A 36 kg vertical-shaft engine stands over its own clutch on a mower's deck. Provide its support. Datum: deck top at the machine's middle, y rearward, mm.

- Engine axis at (0, 200); four M10 holes in its base at ±90 in x and y. Clutch and end bolt reach 101 below that base.
- The clutch's arm is held by an M8 stay at (0, 72).
- A belt tensioner, Ø60, stands at (104, 245).
- The blade belt's Ø227 pulley, centred at (0, −10), reaches in from the front.
- A second belt, 88 above the deck, leaves toward (−287.5, 95).
- Deck ribs, 30 wide, run along x ±141.
- A wall of 1.5 mm sheet, a part of its own with a 40 mm hole for the clutch's lead, is welded across the support's rear end, from 14 above the deck up to the top.
- Load: engine torque 44 N m, speed up to 3600 rpm, and twice the weight in bumps.
- The engine's top must stay low.
- 300 a year, amid clippings and petrol.

The support has to bridge a working belt drive, so I fold a hat section from one 4 mm S235 sheet: a flat top, two walls and two feet. The front stays open, and the pulley and its belt come in there. A cast stand would need a pattern and machining.

The height is 110 mm. That leaves 9 mm under the clutch and lifts the engine no further than needed. The walls are 300 mm apart outside, which clears the tensioner by 12 mm and sets each wall above a deck rib.

Each foot is 32 mm wide with three 9 mm holes at x ±168, just outside the ribs, so nuts fit beside them.

The top has a 124 mm opening round the shaft, four 11 mm holes for the engine and a 9 mm hole for the stay. On the right, a notch 112 mm long takes away the upper 36 mm of the wall, and the second belt leaves through it.

Alone, the hat is too soft sideways, because both its ends are open. Each wall, 290 long and 4 thick, has I = 290 × 4³ / 12 = 1547 mm⁴. Even held rigidly at top and foot, the two give 24 × 210 000 × 1547 / 110³ = 5900 N/mm, and 36 kg on that sways at 64 Hz. The notch and the bending of the top lower this toward the engine's 60 Hz at 3600 rpm. So the hat must not carry the engine without the separate rear wall, welded to both side walls and the top. Less its hole, 252 mm of that sheet shear over a height of 92 mm: 80 000 × 1.5 × 252 / 92 = 329 000 N/mm. Under it 14 mm stay open, so that clippings wash out. There I count only 30 mm of each side wall, I = 160 mm⁴, as if hinged at the foot: 6 × 210 000 × 160 / 14³ = 73 500 N/mm. In series the two give 60 000 N/mm, and 36 kg on that sways at 205 Hz, well above 60 Hz. The side walls, stiff along their length, keep the top from turning about the rear end. The deck's own give is not in this sum.

The model, in CadQuery, is of the folded hat alone; the rear wall is a part of its own, welded in before the engine is mounted:

```python
"""Pedestal. Carries the engine over its clutch"""

from math import radians, tan
import cadquery as cq

SIDES = (1, -1)  # left, right
CLEAR = {3: 3.4, 4: 4.5, 5: 5.5, 6: 6.6, 8: 9, 10: 11, 12: 13, 16: 16.5}  # holes for screws
ENGINE_Y = 200
ENGINE_BOLT = 90
STAND_H = 110
STAND_FOOT = 32
PEDESTAL_T = 4
PEDESTAL_X = 150
PEDESTAL_Y = (55, 345)
PEDESTAL_BOLTS = [(side * (PEDESTAL_X + 18), y) for side in SIDES for y in (130, 240, 300)]
GENERATOR_TURN = 20
ENGINE_PULLEY = 100
STAY_ARM = 128


def square(half):
    return [(i * half, j * half) for i in SIDES for j in SIDES]


def hat(half, t, y0, y1):
    """A sheet folded into a hat from y0 to y1, bent at an inner radius of one thickness."""
    right = [
        (half - t, STAND_H - t),
        (half - t, 0),
        (half + STAND_FOOT, 0),
        (half + STAND_FOOT, t),
        (half, t),
        (half, STAND_H),
    ]
    left = [(-x, z) for x, z in reversed(right)]

    def bends(*corners):
        return lambda e: any(
            abs(abs(e.Center().x) - x) < 0.01 and abs(e.Center().z - z) < 0.01 for x, z in corners
        )

    return (
        cq.Workplane("XZ", origin=(0, y0, 0))
        .polyline(right + left)
        .close()
        .extrude(y0 - y1)
        .edges("|Y")
        .filter(bends((half, t), (half - t, STAND_H - t)))
        .fillet(t)
        .edges("|Y")
        .filter(bends((half - t, 0), (half, STAND_H)))
        .fillet(2 * t)
    )


holes = (
    cq.Workplane("XY")
    .pushPoints(PEDESTAL_BOLTS + [(0, ENGINE_Y - STAY_ARM)])
    .circle(CLEAR[8] / 2)
    .pushPoints([(0, ENGINE_Y)])
    .circle(ENGINE_PULLEY / 2 + 12)
    .pushPoints([(x, ENGINE_Y + y) for x, y in square(ENGINE_BOLT)])
    .circle(CLEAR[10] / 2)
    .extrude(STAND_H)
)

# the generator's belt runs out here
belt = cq.Workplane("XY").box(32, 112, 72).translate(
    (-PEDESTAL_X, ENGINE_Y - PEDESTAL_X * tan(radians(GENERATOR_TURN)), STAND_H)
)

result = hat(PEDESTAL_X, PEDESTAL_T, *PEDESTAL_Y).cut(holes).cut(belt)
```
